- Handle for the steel lever that locks a cabinet door from inside. The lever swings 70° and throws two rods.
- Datum: the lever's pivot and its upper face. The lever is 16 mm wide and 3 mm thick, ends 75 mm from the pivot, and has M4 threads at 50 and 66 mm.
- At the pivot a washer of 16 mm diameter and a nut stand on the lever, and must stay free.
- When locked, the lever points at a fixed post 142 mm from the pivot. Its nut and stud rise 8 mm above the lever's face, and the handle may reach over them.
- Each rod needs 100 N, at an effective arm of up to 31.6 mm: 2 x 100 x 0.0316 = 6.3 N m. The hand should need about 50 N.
- Used by bare or gloved hands; 300 a year.

For 6.3 N m at about 50 N, the hand must pull some 125 mm from the pivot, well past the lever's end at 75 mm. The grip therefore lies on the lever from 17 to 74 mm and runs on to 150 mm. The hand holds it at about 123 mm: 6.3 / 0.123 = 51 N.

- **Raised end:** from 99 mm on, the underside is 14 mm above the lever, which clears the post's stud by 6 mm.
- **Inner end:** it starts 4 mm clear of the pivot's washer.
- **Screws:** the heads sit in 9 mm wells on a 5 mm floor, so M4 x 8 screws use the lever's full 3 mm of thread.
- **Strength:** at the outer well, the sideways pull gives 51 x 57 / 1050 mm³ = 2.8 N/mm².
- **Making:** it is milled from 16 mm acetal plate, as wide as the lever, so the sides need no facing. The edges have 1.5 mm chamfers and the corners 5 mm radii, for the hand.

CAD program (build123d, mm):

```python
"""Lever grip."""

from build123d import *

SMALL_CLEAR = 4.6
GRIP_W, GRIP_H, GRIP_EDGE, GRIP_FLOOR, GRIP_SCREWS = 16, 30, 1.5, 5, (50, 66)
WELL_D = 9  # for the head of a screw 4 or 4.2
CUT = Mode.SUBTRACT
PLANES = {"X": Plane.YZ, "Y": Plane.XZ, "Z": Plane.XY}
X, Y, Z = Vector(1, 0, 0), Vector(0, 1, 0), Vector(0, 0, 1)
AXES = {"X": X, "Y": Y, "Z": Z}


def rounds(points, d):
    with BuildSketch() as sketch:
        with Locations(*points):
            Circle(d / 2)
    return sketch.sketch


def outline(points):
    with BuildSketch() as sketch:
        with BuildLine():
            Polyline(*points, close=True)
        make_face()
    return sketch.sketch


def prism(axis, sketch, start, end, mode=Mode.ADD):
    """Extrudes a sketch along an axis. It lies on the other two: X: y, z; Y: x, z; Z: x, y."""
    return extrude((Pos(AXES[axis] * start) * PLANES[axis].location * sketch).faces(), end - start, AXES[axis], mode=mode)


def holes(axis, points, d, start, end):
    prism(axis, rounds(points, d), start, end, CUT)


with BuildPart() as part:
    prism("X", outline([(12, 0), (76, 0), (96, 14), (150, 14), (150, GRIP_H), (24, GRIP_H), (12, 18)]), -GRIP_W / 2, GRIP_W / 2)
    fillet(part.edges().filter_by(Axis.X).filter_by(lambda edge: not edge.is_interior), 5)
    fillet(part.edges().filter_by(Axis.X).sort_by_distance((0, 96, 14))[0], 10)
    chamfer(part.faces().filter_by(Axis.X).edges(), GRIP_EDGE)
    holes("Z", [(0, y) for y in GRIP_SCREWS], SMALL_CLEAR, 0, GRIP_FLOOR)
    holes("Z", [(0, y) for y in GRIP_SCREWS], WELL_D, GRIP_FLOOR, GRIP_H)

result = part.part
```
